One of two stub axles on which a robot's forearm swings. Distances run outward from the arm's mid-plane.

- Tapered roller bearing 30 × 55 × 17 mm in the lower arm, from 55 to 72 mm; then a 0.3 mm steel sealing disc
- Forearm's cheek: aluminium, 74 to 112 mm. Its bore is 34.5 mm, then threaded M36 × 1.5 from 87 mm outward.
- A shim of 36.6 mm bore and 84 mm outside, about 1 mm thick, lies on the cheek's outer face. It decides how hard the bearing is pressed.
- Radial load on the bearing: up to 23 kN at the drive's peak
- Must go in and out from outside, with the arm assembled
- 200 a year

A stub that screws in from outside lets the forearm be set with its cheeks outside the two bearings and taken off again, so I turn it as one piece from C45 bar.

Its inner end is a 29.99 mm journal, a push fit in the bearing. The shoulder at 72.3 mm presses on the inner ring through the sealing disc. A 34.47 mm shank fits the plain part of the cheek and carries the side load, so the thread only has to pull. The M36 × 1.5 thread follows, with a 33 mm relief behind it.

The 86 mm cap, 6 mm thick, bottoms on the shim and so fixes the preload. Two 5 mm holes in it take a pin spanner, which keeps the outside flat.

At the journal's shoulder, 23 kN × 8.8 mm makes 202 N m, or about 76 MPa in 30 mm of steel.

The model, in FreeCAD:

```python
"""Elbow pivot. Screws into the elbow's cheek, M36 x 1.5, by two pin holes in its cap."""

import FreeCAD as App
import Part
from FreeCAD import Vector

EDGE = 0.5
PUSH_PLAY = 0.01
HEAD_HALF = 72
GREASE_RING_T = 0.3
ELBOW_PIVOT = (55, (30 - PUSH_PLAY, HEAD_HALF + GREASE_RING_T), (34.47, 90), (36, 108), (33, 113), (86, 119))


def bore(d, start, end, at):
    return [Part.makeCylinder(d / 2, end - start, Vector(x, y, start)) for x, y in at]


def stepped(steps):
    """Corners of a turned contour: a first level, then (diameter, to level)."""
    level, points = steps[0], []
    for d, end in steps[1:]:
        points += [Vector(d / 2, 0, level), Vector(d / 2, 0, end)]
        level = end
    return points


def contour(outside):
    """The half section of a turned piece, with a lead-in chamfer on each square outer edge."""
    ring = [Vector(0, 0, outside[0]), *stepped(outside), Vector(0, 0, outside[-1][-1])]
    points = [ring[0]]
    for before, here, after in zip(ring, ring[1:], ring[2:]):
        a, b = before - here, after - here
        if a.cross(b).y > 0:
            points += [here + a.normalize() * EDGE, here + b.normalize() * EDGE]
        else:
            points.append(here)
    return points + [ring[-1]]


def turned(outside):
    points = contour(outside)
    face = Part.Face(Part.makePolygon(points + points[:1]))
    return face.revolve(Vector(0, 0, 0), Vector(0, 0, 1), 360)


piece = turned(ELBOW_PIVOT)
piece = piece.cut(bore(5, 115, 119, [(-30, 0), (30, 0)]))

result = piece
Part.show(result)
```
